Foam rises behind this lining, the −35 °C room of an undercounter freezer, wiped with 70% ethanol. From the cabinet's centre line, its front and the ground it stands on, it starts behind a steel opening ±273 mm wide and 66 to 748 mm high, admits a door plug 504 × 627 mm, from 94 mm up, to 12 mm depth, seats glass shelves 409 mm wide, on rubber strips 4 × 260 mm, at 283 and 495 mm high, 47 to 313 mm back, and a drawer at 131 mm on lines ±60 and ±187 mm, with air returning below it; both side walls pass 20 mm guide bosses 45 mm back at 220.5, 435.5 and 647.5 mm and 116 mm back at 239, 454 and 666 mm, and 5 mm shelf stops 44 mm back at 288 and 500 mm. The wall 330 mm back takes 6.4 mm anchor spigots at ±169 mm, 200 and 683 mm high, and a 12 mm probe tube 188 mm to the right, 400 mm high. The wall 412 mm back takes such spigots 135 mm to the left and 111 mm to the right, 407 and 471 mm high, a 12 mm vent tube 135 mm to the right, 330 mm high, and 16 mm cable tubes 132 mm to the right, 620 and 645 mm high. Pipes of 1.8 and 8 mm leave to the left, 372 mm back, 575 and 620 mm high; a 12 mm drain tube leaves downward, 50 mm to the right, 400 mm back. Evaporator and fan need ±162 mm, 294 to 660 mm high and 330 to 412 mm back; below 231 mm the compressor bay starts 384 mm back; each level bears 400 N; 2,000 yearly.

A seamless room this deep, at 2,000 a year, suits vacuum forming. I use 4.5 mm HIPS sheet and reckon with 1.4 mm after drawing. Thinning at the corners, and crazing by ethanol, must be tested.

The side walls slope 1.1° for release. Floors and ledges must be level, so the ceilings slope twice as much and the mould is tilted to share the draft.

The shelf ledges are 18 mm wide and filled with foam. The strips under the glass press on the skin with 400 / (2 × 4 × 260) = 0.19 MPa; spread evenly by the skin, 400 / (2 × 18 × 260) = 0.04 MPa reaches the foam, which crushes at about 0.2 MPa. Under the low drawer, ridges 14 mm high carry it and let air return between them.

The main room ends 330 mm back, which leaves 53 mm of foam before the compressor bay. Above the bay a pocket goes on to 412 mm for evaporator and fan. A wider step, 20 mm deep, receives the door plug.

The rim laps 4.8 mm behind the steel, where tape seals it for foaming. Holes for guides, pipes and anchors are drilled after forming.

The part in FreeCAD (millimetres):

```python
"""Liner."""

import FreeCAD as App
import Part
from FreeCAD import Vector

HALF = 298.5
SKIN = 0.6
FLANGE = 25
SEAM = 0.2
BACK_Y = 490
SPIGOT_D = 6.5
LINER_T, LINER_SLOPE, LINER_Z, LINER_LAP = 1.4, 0.02, (66, 748), 5
MOUTH_W, MOUTH_Z, MOUTH_Y = 514, (89, 726), 20
ROOM_W, ROOM_Z, ROOM_Y = 420, (117, 710), 330
POCKET_W, POCKET_Z, POCKET_Y = 346, (294, 680), 412
LEDGE_ZS, LEDGE_Y, RUNNER_Z, RUNNER_X = (283, 495), 40, 131, 60
SHELF_Y = 47
GLASS_T = 6
STRIP = (4, 260, 1)
SHELF_STOP_D = 5
FRONT_Y = 34
FRONT_T = 3
TUB_DROP = 44
TALL, LOW = 200, 144
DRAWERS = [(z + STRIP[2] + GLASS_T, TALL) for z in LEDGE_ZS[::-1]] + [(RUNNER_Z, LOW)]
GUIDE_D, GUIDE_PITCH, GUIDE_BLOCK, DRAWER_LIFT = 20, 71, (16, 9), 3
COIL_X = -12
COIL_Z = 359
COIL_PITCH = 32
COIL_MID = COIL_Z + 2.5 * COIL_PITCH
COIL_SPAN = 111
SUMP = 12
JOINT_Y = 372
JOINT_ZS = (575, 620)
DRAIN = (50, POCKET_Y - SUMP)
DUCT_SCREWS = [(x, z) for x in (-169, 169) for z in (200, 683)]
PORT = (188, 400)
VENT = (135, 330)
CONDUIT_X = 132
COLD_CONDUIT_ZS = (645, 620)
X, Y, Z = Vector(1, 0, 0), Vector(0, 1, 0), Vector(0, 0, 1)
SIDES = (-1, 1)
OPENING = HALF - FLANGE - SEAM
TUB_Y = FRONT_Y + FRONT_T
GUIDES = [(TUB_Y + GUIDE_BLOCK[0] / 2 + 0.15, z + h - TUB_DROP) for z, h in DRAWERS]
GUIDE_BLOCKS = [(0, -6 - GUIDE_BLOCK[1] / 2, 15), (GUIDE_PITCH, DRAWER_LIFT + SEAM + GUIDE_BLOCK[1] / 2, 19)]
SHELF_STOPS = [(SHELF_Y - 3, z + 5) for z in LEDGE_ZS]
WALL_PEGS = [(y + back, z + up, GUIDE_D) for y, z in GUIDES for back, up, _ in GUIDE_BLOCKS] + [(*at, SHELF_STOP_D) for at in SHELF_STOPS]
COIL_SCREWS = [(COIL_X + s * (COIL_SPAN + 12), COIL_MID + k * COIL_PITCH) for s in SIDES for k in SIDES]


def span(half, middle=0):
    return middle - half, middle + half


def block(x, y, z):
    """A box between the limits of each axis."""
    return Part.makeBox(x[1] - x[0], y[1] - y[0], z[1] - z[0], Vector(x[0], y[0], z[0]))


def rods(places, way, d, length):
    return [Part.makeCylinder(d / 2, length, Vector(*at), way) for at in places]


def on_y(y, places):
    return [(x, y, z) for x, z in places]


def on_z(z, places):
    return [(x, y, z) for x, y, *_ in places]


def midpoint(edge):
    return edge.valueAt((edge.FirstParameter + edge.LastParameter) / 2)


def back_face(part):
    return max(part.Faces, key=lambda f: f.CenterOfMass.y)


def sharp_edges(part):
    edges = []
    for edge in part.Edges:
        if edge.Degenerated:
            continue
        at = midpoint(edge)
        n = [face.normalAt(*face.Surface.parameter(at)) for face in part.ancestorsOfType(edge, Part.Face)]
        if n[0].dot(n[-1]) < 0.95:
            edges.append(edge)
    return edges


def wedge(width, z, y, r, grow, slopes=(LINER_SLOPE, 0, 2 * LINER_SLOPE), x=0, nose=0):
    """A cell of the liner, with the slopes of its sides, floor and ceiling."""
    side, low, high = slopes
    ends = y[0] - grow, y[1] + grow
    half = [width / 2 + grow - side * v for v in ends]
    floor = [z[0] - grow + low * v for v in ends]
    ceiling = [z[1] + grow - high * v for v in ends]
    cell = Part.makeWedge(x - half[0], ends[0], floor[0], floor[1], x - half[1],
                          x + half[0], ends[1], ceiling[0], ceiling[1], x + half[1])
    if x:
        edges = cell.Edges
    else:
        edges = [e for e in cell.Edges if abs(e.CenterOfMass.y - sum(ends) / 2) < 1]
    cell = cell.makeFillet(r + grow, edges)
    if nose:
        cell = cell.makeFillet(nose + grow, back_face(cell).Edges)
    return cell


def cold_room(t=0):
    """The room inside the liner, on a base plate, with a skin of t on it."""
    room = wedge(ROOM_W, ROOM_Z, (-5, ROOM_Y), 12, t)
    for s in SIDES:
        for z in LEDGE_ZS:
            room = room.cut(wedge(56, (z - 22, z), (LEDGE_Y, 360), 8, -t, (-LINER_SLOPE, -2 * LINER_SLOPE, 0), s * 220))
        for width, x, y in ((96, 220, LEDGE_Y), (40, RUNNER_X, 100)):  # under the low drawer's walls and floor
            room = room.cut(wedge(width, (100, RUNNER_Z), (y, 360), 8, -t, (-LINER_SLOPE, 0, 0), s * x))
    room = room.removeSplitter()
    room = room.makeFillet(3.5 + t, [e for e in sharp_edges(room) if MOUTH_Y <= midpoint(e).y <= ROOM_Y - 1])
    room = room.makeFillet(3 + t, back_face(room).Edges)
    room = room.fuse(wedge(MOUTH_W, MOUTH_Z, (-5, MOUTH_Y), 10, t, (0.1, 0.1, 0.1), nose=4))
    room = room.fuse(wedge(POCKET_W, POCKET_Z, (ROOM_Y - 5, POCKET_Y), 12, t, nose=4))
    room = room.fuse(block(span(330), (-20, SKIN + t), (10, 810))).removeSplitter()
    room = room.makeFillet(8 - t, [e for e in sharp_edges(room) if abs(midpoint(e).x) < HALF and 20 < midpoint(e).z < 800])
    if t:
        room = room.common(block(span(OPENING + LINER_LAP), (0, BACK_Y), (LINER_Z[0] - LINER_LAP, LINER_Z[1] + LINER_LAP)))  # its rim laps behind the steel
    return room


def wall_x(y):
    return ROOM_W / 2 - LINER_SLOPE * y


LINER_HOLES = [(on_y(ROOM_Y, DUCT_SCREWS) + on_y(POCKET_Y, COIL_SCREWS), Y, SPIGOT_D), (on_y(ROOM_Y, [PORT]) + on_y(POCKET_Y, [VENT]), Y, 12.2),
               *[([(LINER_SLOPE * JOINT_Y + 0.5 - POCKET_W / 2, JOINT_Y, z)], X * -1, d) for z, d in zip(JOINT_ZS, (2.5, 8.5))],
               ([(CONDUIT_X, POCKET_Y, z) for z in COLD_CONDUIT_ZS], Y, 16.2), (on_z(POCKET_Z[0], [DRAIN]), Z * -1, 12.2),
               *[([(s * (wall_x(y) - 0.5), y, z)], X * s, d + 0.3) for y, z, d in WALL_PEGS for s in SIDES]]

liner = cold_room(LINER_T).cut(cold_room())
liner = liner.cut([rod for places, way, d in LINER_HOLES for rod in rods(places, way, d, 3)])

result = liner.removeSplitter()
Part.show(result)
```
